The neck under a hydrogen plasma chamber is a stainless tube of 190 mm outside and 180 mm bore, and its lower end needs a vacuum-tight seat for a 230 mm loading plate that a lift presses up against it. The plate touches metal to metal and has an O-ring groove from 200.8 to 210 mm in diameter and a microwave gasket's groove from 215.8 to 222.6 mm; it carries a 178 mm platform with a sprung contact ring, 180.8 mm across when free, which enters the 180 mm bore from below at every loading. Vacuum and lift push with 3.3 + 1.4 = 4.7 kN; a 28 mm pump tube leaves the neck 29 mm above the sealing face, pipe clamps begin 126 mm from the axis, and 100 seats are needed a year.

Both grooves are in the plate, so this part is a plain ring with one good face. I turn it from 304L plate, which welds to the neck without losing its corrosion resistance, and cut the sealing face last. It is 230 mm across like the plate. The flat land runs from 184 to 228 mm in diameter and covers both grooves.

The contact ring is 0.8 mm larger than the bore and would catch on a square edge. The bore therefore opens to 184 mm at the face, with a 15° cone 7.5 mm deep that squeezes the ring as it enters.

The pump tube leaves 15 mm of height, and I use 12 mm, so there is room for the weld. If all the force came at the rim, 7.9 N/mm × 19 mm / 24 mm² would be 6 N/mm² beside the neck. A recess 190.3 mm wide and 2 mm deep centres the neck for welding.

CAD program (FreeCAD, mm):

```python
"""Neck flange."""

import FreeCAD as App
import Part
from FreeCAD import Vector

WALL_SEAT = 2
NECK_D = 180
NECK_T = 5
NECK_FLANGE_T = 12
NECK_LEAD_IN = (2, 7.5)  # 15 degrees lead the platform in, and press its contact ring into the groove
ROLLED_SLIP = 0.3
BOTTOM_D = 230
RIM_CHAMFER = 1


def turn(points):
    """Revolves a profile of (radius, z) about z."""
    corners = [Vector(r, 0, z) for r, z in points]
    face = Part.Face(Part.makePolygon(corners + corners[:1]))
    return face.revolve(Vector(0, 0, 0), Vector(0, 0, 1), 360)


neck_r = NECK_D / 2
seat_r = (NECK_D + 2 * NECK_T + ROLLED_SLIP) / 2
seat_z = NECK_FLANGE_T - WALL_SEAT
rim_r = BOTTOM_D / 2

flange = turn([
    (neck_r + NECK_LEAD_IN[0], 0),
    (neck_r, NECK_LEAD_IN[1]),
    (neck_r, seat_z),
    (seat_r, seat_z),
    (seat_r, NECK_FLANGE_T),
    (rim_r - RIM_CHAMFER, NECK_FLANGE_T),
    (rim_r, NECK_FLANGE_T - RIM_CHAMFER),
    (rim_r, RIM_CHAMFER),
    (rim_r - RIM_CHAMFER, 0),
])

result = flange
Part.show(result)
```
